In each corner of a positioning stage, one fixed piece carries the two inner rails of a short crossed-roller slide. Design that piece. Datum: its centre, on the base's top face; x along the slide.

- Base: pocket 40.4 × 18.6 mm, R3.2, 3 mm deep. M4 screws come up at x −14 and +10 and reach 9 mm past the pocket floor. 3 mm dowels at x 0 and 16.5 stand 4 mm out of it.
- Rails: 40 × 5.6 × 6 mm, backs at y ±3.5, undersides at z 2.5. M2 screws at x −15, 0 and 15, y ±6, reach 4 mm below the rails.
- Hard stop: a hardened 4 × 12 mm pin at x −5.5, top at z 12. It takes 335 N along x when the drive stalls against it and 800 N in a blow at full speed, and mustn't push the rails out of line.
- The carriage's roof passes over the rails at z 9.
- 800 a year.

Two rails back to back need one true rib between them, so I mill foot, seats and rib from 6061-T6 at one zero and anodise the block. The rib is 7 mm wide and 4 mm high, 2 mm below the rails' tops. The foot is 40 × 18.2 mm, just as wide as rib and rails together.

Foot and rib together give the M4 screws 9.5 mm of thread. The uneven screw and dowel spacing lets the block go on one way round only.

The stop pin is pressed onto a flat floor 6.5 mm down, which sets its height without measuring. Only 1.3 mm of rib stands on each side of it, and the press fit swells that. Both flanks are therefore cut back 0.2 mm over about 15 mm, and the rails lie on the untouched lands at the rib's ends.

The model, in CadQuery:

```python
"""Lower block."""

import cadquery as cq

LEAD_IN = 0.3
PRESS = 0.02  # off the diameter of a pin's seat
DOWEL_SLIP = 3.02
BLOCK = 40
RAIL_W = 5.6
RAIL_H = 6
RAIL_HOLE_EDGE = 2.5
RAIL_HOLE_PITCH = 15
RIB_W, RIB_H = 7, 4
RELIEF = 0.5  # over and under the rails that pass by
LOWER_RAIL_Z = 2.5
INNER_LINE = RIB_W / 2 + RAIL_HOLE_EDGE
RAIL_HOLES = (-RAIL_HOLE_PITCH, 0, RAIL_HOLE_PITCH)
LOWER_INNER_HOLES = [(x, s * INNER_LINE) for s in (-1, 1) for x in RAIL_HOLES]
STOP_PIN = 4
STOP_PIN_L = 12
LOWER_PIN_REACH = 3
LOWER_PIN_DEPTH = STOP_PIN_L - (RAIL_H + RELIEF - RIB_H) - LOWER_PIN_REACH
EASE, EASE_L, EASE_R = 0.2, 12, 6
EASE_SPAN = RIB_W + 2 * (EASE_R - EASE)
FOOT_W = RIB_W + 2 * RAIL_W
FOOT_R = 3
FOOT_DEPTH = 3
FOOT_SCREWS, FOOT_DOWELS = [(-14, 0), (10, 0)], [(0, 0), (16.5, 0)]  # it goes on one way round only
STOP_PIN_AT = (-5.5, 0)


def seat(wp, d, depth=None, lead=LEAD_IN):
    """A bore with a lead-in chamfer."""
    return wp.cskHole(d, d + 2 * lead, 90, depth)


def pin_seat(wp, d, depth):
    """A reamed press fit with a flat floor, on which the pin is pressed home."""
    return seat(wp, d - PRESS, depth)


foot = (
    cq.Workplane("XY", origin=(0, 0, -FOOT_DEPTH))
    .rect(BLOCK, FOOT_W)
    .extrude(FOOT_DEPTH + LOWER_RAIL_Z)
    .edges("|Z")
    .fillet(FOOT_R)
    .faces(">Z")
    .workplane(origin=(0, 0, 0))
    .pushPoints(LOWER_INNER_HOLES)
    .hole(2)
)

rib = (
    cq.Workplane("XY", origin=(0, 0, LOWER_RAIL_Z))
    .box(BLOCK, RIB_W, RIB_H, centered=(True, True, False))
    .edges("|X and >Z")
    .chamfer(LEAD_IN)
    .faces(">Z")
    .workplane(origin=(*STOP_PIN_AT, 0))
    .rarray(1, EASE_SPAN, 1, 2)
    .slot2D(EASE_L + 2 * EASE_R, 2 * EASE_R)
    .cutBlind(-RIB_H)
)

block = foot.union(rib)
block = pin_seat(block.faces(">Z").workplane(origin=(*STOP_PIN_AT, 0)), STOP_PIN, LOWER_PIN_DEPTH)
block = block.faces("<Z").workplane(origin=(0, 0, 0)).pushPoints(FOOT_SCREWS).hole(4)
block = seat(block.faces("<Z").workplane(origin=(0, 0, 0)).pushPoints(FOOT_DOWELS), DOWEL_SLIP)

result = block
```
